A small carriage under a cart's deck pushes and pulls dies with a hook at each end. You design its side plates, which stand 76 mm apart. Datum: the carriage's middle, at the height of the hook pivots.

Hook pins, 20 mm, pressed in: ±200. Actuator pins, 10 mm, pressed in: ±50, 43.5 down. Slide blocks, M8: ±68 and ±112, 1 down. Chain plate, M6: ±28, 43.2 down; between them two M5 nuts, 8 mm across flats and 19 mm apart, need room through the plate. Cable bracket, M5: 0 and +18, 58.5 down. Joining bars, 40 x 10 mm: middles at ±262, 17 up.

Free space runs from 66 below to 24 above, and 350 to each side. The pull is 4.2 kN for both plates. Twelve a year.

Everything is bolted, pressed or welded to one flat plate, so a single laser-cut profile fixes all the positions and no machining over 500 mm is needed.

It is 87 mm high, from 65 mm below the pivots to 22 mm above, which leaves 1 mm below and 2 mm above in the free space. The upper edge is level with the joining bars. At 580 mm long, it covers the bars' outer ends at ±282 mm with 8 mm to weld on.

Thickness is 12 mm in S355, for thread length and for the pressed pins. The pull hardly matters: through the middle, with nut window and screw hole taken out, 67 x 12 mm carries 2.1 kN at under 3 MPa. The chain plate sits 43.2 mm below the hook pins, which bends the plate with 91 N m at most; on that section's 8.6 cm³ this adds up to 11 MPa. The chain also runs 26 mm outside the plate's middle, which bends it sideways with 55 N m at most; on the 1.6 cm³ that the section has that way, this adds up to 34 MPa. Together that is under 48 MPa, against a yield point of 355.

The nuts get one slot of 34 x 15 mm. The pin holes are reamed to 19.97 and 9.97 mm and the others tapped. The tightest spot is the 4 mm of steel under the cable bracket's threads, which carry next to nothing.

The part in CadQuery (millimetres):

```python
"""Carriage cheek. x = 0 is the carriage's middle; z = 0 lies 720 below the hook pivots."""

import math
import cadquery as cq

SIDES = (-1, 1)
DOWEL_PRESS = 0.03
PLATE_T = 12
DECK_TOP = 750
DECK_EDGE = 300
DECK_PLATE_T = 6
TRIP_EDGE = (15, 20)
SKIRT_Z = (DECK_TOP - DECK_EDGE + TRIP_EDGE[1], DECK_TOP - DECK_PLATE_T)
CHEEK_GAP = 76
DOWEL = (20, CHEEK_GAP + 2 * PLATE_T)
CHAIN_PITCH = 19.05
TEETH = 15
SPROCKET_R = CHAIN_PITCH / 2 / math.sin(math.pi / TEETH)
SHAFT_Z = 631
CHANNEL = (50, 40, 5)
CHANNEL_Z = SKIRT_Z[1] - CHANNEL[0] / 2
TOW_SCREWS = [(0, 661.5), (18, 661.5)]
CARRIAGE_HALF, CARRIAGE_Z = 290, (655, 742)
SLIDE_BLOCK_X = 90
SLIDE_SCREWS = 44
DOG_SCREWS = 56
NUT_WINDOW = (34, 15)
HOOK_X = 200
CLAW_Z = 720
CLAW_SWING = 30
CLAW_TAIL = 45
TAIL_PIN = (CLAW_TAIL * math.sin(math.radians(CLAW_SWING / 2)), -CLAW_TAIL * math.cos(math.radians(CLAW_SWING / 2)))
ANCHOR_X = -150
ACTUATOR_PIN = 10
DOWEL_HOLE, ACTUATOR_PIN_HOLE = (d - DOWEL_PRESS for d in (DOWEL[0], ACTUATOR_PIN))  # undersize reamers

cheek = (
    cq.Workplane("XZ", origin=(0, 0, sum(CARRIAGE_Z) / 2))
    .box(2 * CARRIAGE_HALF, CARRIAGE_Z[1] - CARRIAGE_Z[0], PLATE_T)
    .edges("|Y")
    .fillet(5)
    .faces("<Y")
    .workplane(origin=(0, 0, 0))
    .pushPoints([(s * HOOK_X, CLAW_Z) for s in SIDES])
    .hole(DOWEL_HOLE)
    .pushPoints([(s * (HOOK_X + ANCHOR_X), CLAW_Z + TAIL_PIN[1]) for s in SIDES])
    .hole(ACTUATOR_PIN_HOLE)
    .pushPoints([(s * SLIDE_BLOCK_X + t * SLIDE_SCREWS / 2, CHANNEL_Z) for s in SIDES for t in SIDES])
    .hole(8)
    .pushPoints([(s * DOG_SCREWS / 2, SHAFT_Z + SPROCKET_R) for s in SIDES])
    .hole(6)
    .pushPoints(TOW_SCREWS)
    .hole(5)
    .pushPoints([(0, SHAFT_Z + SPROCKET_R)])
    .slot2D(*NUT_WINDOW)  # for the nuts on the chain's pins
    .cutThruAll()
)

result = cheek
```
